A crane lowers a 270 kg battery tray into a tractor, blind for the last few centimetres, and two locating pins must bring it in line with its hold-down screws. Each stands in a 12 mm reamed hole through an 8 mm steel floor, and enters a 20.5 mm hole in the tray's 4 mm foot, which comes to rest on that floor. Guides in the bay leave the tray up to 5 mm of play sideways, 5.5 mm backward and 4 mm forward. From the tray's middle the rear guides reach 320 mm out to either side and the front ones 303 mm; the pins stand 425 mm out. The tray may set down on one pin with its whole weight, 2.7 kN. Rough floors later push each pin sideways with about 700 N. With two in a tractor, 120 are needed a year.

The tray can arrive off centre both ways at once: √(5² + 5.5²) = 7.4 mm. A cone with a 4 mm tip enters a 20.5 mm hole from up to 8.25 mm off, so it catches a tray that hangs square. A turned tray can miss it. With one end against a rear guide and the other against a front one, the tray turns by 9.5 mm in 623 mm, and one hole lies 5.5 + 105 × 9.5/623 = 7.1 mm too far back. The turn leaves 4.7 mm of the play sideways, so the hole can be √(7.1² + 4.7²) = 8.5 mm off, 0.3 mm more than that cone catches, and the foot would hang on the tip. So I make the tip 2 mm: it catches 9.25 mm, 0.7 mm more than the turned tray needs. The cone rises from 8 to 30 mm above the floor, at 22° to the axis, steep enough to slide the tray across.

Below it, a plain 20 mm cylinder 8 mm high fills the foot's 4 mm with 0.5 mm of play.

The spigot is 12.04 mm in diameter and is pressed through the floor, flush underneath, with a chamfer to start it. The shoulder sits on the floor. If the whole tray lands on one pin, its 201 mm² ring carries 13 MPa, and 700 N sideways shears the spigot with 6 MPa.

Such loads need no hard steel, so I turn it from free-cutting bar in one chucking and blacken it.

CAD program (FreeCAD, mm):

```python
"""Tray pin."""

import FreeCAD as App
import Part
from FreeCAD import Vector

wall_thick = 8
tray_pin_d = 20
tray_pin_spigot = 12
tray_pin_tip = 2  # finds the hole of a turned tray, up to 8.5 off
tray_pin_high = (8, 30)

spigot_radius = tray_pin_spigot / 2 + 0.02  # pressed into the floor
spigot_chamfer = 0.8
tray_pin_profile = [
    (0, -wall_thick),
    (spigot_radius - spigot_chamfer, -wall_thick),
    (spigot_radius, -wall_thick + spigot_chamfer),
    (spigot_radius, 0),
    (tray_pin_d / 2, 0),
    (tray_pin_d / 2, tray_pin_high[0]),
    (tray_pin_tip / 2, tray_pin_high[1]),
    (0, tray_pin_high[1]),
]

points = [Vector(r, 0, z) for r, z in tray_pin_profile]
half_section = Part.Face(Part.makePolygon(points + points[:1]))
pin = half_section.revolve(Vector(0, 0, 0), Vector(0, 0, 1), 360)

result = pin
Part.show(result)
```
